A robot's camera head turns on two 6907 ball bearings (35 x 55 x 10 mm) on a fixed 35 mm spindle. This part keeps their inner rings apart.
- The bearings' facing sides are 9 mm apart.
- A locknut clamps both inner rings and this part against a shoulder, with about 5 kN.
- A second spacer of the same length sits between the outer rings and turns with the head.
- An inner ring's shoulder is about 41.4 mm in diameter; the bearing's seals begin beyond it.
- The clamping must not load the balls.
- Sealed and dry. Needed: 120 a year.

The clamping force must run from ring to ring through this sleeve. I make it 41 mm outside, just under the rings' shoulder, so it bears on the ring and touches no seal. The bore is 35.2 mm, which slides over the spindle without taking part in centring.

The end faces then have about 296 mm2, and 5 kN presses them with 17 MPa. Aluminium 6061 carries that easily, so steel isn't needed. The outer edges have 0.4 mm chamfers, which keep burrs off the faces.

The length is 9 mm, but the exact figure matters less than its match with the outer spacer. If this one were shorter, the nut would pull the inner rings together and squeeze the balls. Both are therefore faced to one length. A short ring like this is turned from tube.

The part in build123d (millimetres):

```python
"""Spindle spacer."""

from functools import cache
from build123d import *

PAN_BEARING = (35, 55, 10)
PAN_BEARINGS_AT = (62, 81)


def outline(points, plane=Plane.XY):
    """A sketch through points (x, y) or, with a rounded corner, (x, y, radius)."""
    with BuildSketch(plane) as sketch:
        Polygon(*[p[:2] for p in points], align=None)
        for x, y, radius in [p for p in points if len(p) == 3]:
            fillet(sketch.vertices().sort_by_distance((x, y, 0))[0], radius)
    return sketch.sketch


def turned(profile, mode=Mode.ADD):
    """Revolves a profile of (radius, z) about z."""
    revolve(outline(profile, Plane.XZ), Axis.Z, mode=mode)


def bearing_spacer(bore, outside):
    """The two spacers are faced to one length, so that the locknut clamps solid and not through the balls."""
    inner, outer, length = bore / 2, outside / 2, PAN_BEARINGS_AT[1] - PAN_BEARINGS_AT[0] - PAN_BEARING[2]
    with BuildPart() as part:
        turned([(inner, 0), (outer - 0.4, 0), (outer, 0.4), (outer, length - 0.4), (outer - 0.4, length), (inner, length)])
    return part.part


@cache
def make_spindle_spacer():
    return bearing_spacer(PAN_BEARING[0] + 0.2, PAN_BEARING[0] + 6)


result = make_spindle_spacer()
```
